Of the two flexible lips on a floor scrubber's squeegee, this is the leading one: dirty water must pass it, while it still seals enough for suction to build up behind it. It lies against the hollow side of a housing wall of 790 mm radius, from 28 to 61 mm above the floor, and is clamped by a strap from 24 to 59 high that covers 33° to each side of the middle; six M6 screws pass through at 50 high, at 5.5°, 16.5° and 27.5° to each side. Small wheels let the free edge press 3 to 5 mm into the floor, over grit and detergent, and each of the 2,000 machines a year needs one.

A plain rubber edge would push the water ahead of it. Five notches, 8 wide and 9 high, let water and air in at 11° steps. They are taller than the 3 to 5 mm by which the blade is pressed down, so they stay open in work.

The blade is cut flat from 3 mm chloroprene sheet and takes its curve from the housing. On a 790 mm radius the bending strain is only 1.5 / 790 = 0.2%. A die-cut strip needs no mould, which suits a part that wears and is replaced.

It is 60 tall, so 24 mm hangs free below the strap and can flex over joints in the floor. The strip is about 950 long and runs 1.5° past the strap at each end.

The holes are 6.6 mm for the M6 screws and lie 5.5° from the nearest notch, where the rubber below them is whole.

CAD program (CadQuery, mm):

```python
"""Front blade."""

import math

import cadquery as cq

FRONT_X = 235
FRONT_R = 790
FRONT_BLADE = 3
BLADE_H = 60
THUMB_Z = 50
FRONT_PITCH = 11
FRONT_ARC = (33, 34.5)
FRONT_SLOTS = [k * FRONT_PITCH for k in range(-2, 3)]
NOTCH = (8, 9)


def polar(radius, angle):
    a = math.radians(angle)
    return radius * math.cos(a), radius * math.sin(a)


def arc_strip(radius, t, height, half):
    return (
        cq.Workplane("XY")
        .moveTo(*polar(radius, -half))
        .lineTo(*polar(radius + t, -half))
        .threePointArc((radius + t, 0), polar(radius + t, half))
        .lineTo(*polar(radius, half))
        .threePointArc((radius, 0), polar(radius, -half))
        .close()
        .extrude(height)
    )


blade = arc_strip(FRONT_R - FRONT_BLADE, FRONT_BLADE, BLADE_H, FRONT_ARC[1])

front_screw = cq.Workplane("YZ", origin=(FRONT_R - 9, 0, THUMB_Z)).circle(6.6 / 2).extrude(10)
for k in range(6):
    blade = blade.cut(front_screw.rotate((0, 0, 0), (0, 0, 1), (k - 2.5) * FRONT_PITCH))

notch = cq.Workplane("YZ", origin=(FRONT_R + 1, 0, 0)).rect(NOTCH[0], 2 * NOTCH[1]).extrude(-6)
for angle in FRONT_SLOTS:  # water gets in here
    blade = blade.cut(notch.rotate((0, 0, 0), (0, 0, 1), angle))

result = blade.translate((FRONT_X, 0, 0))
```
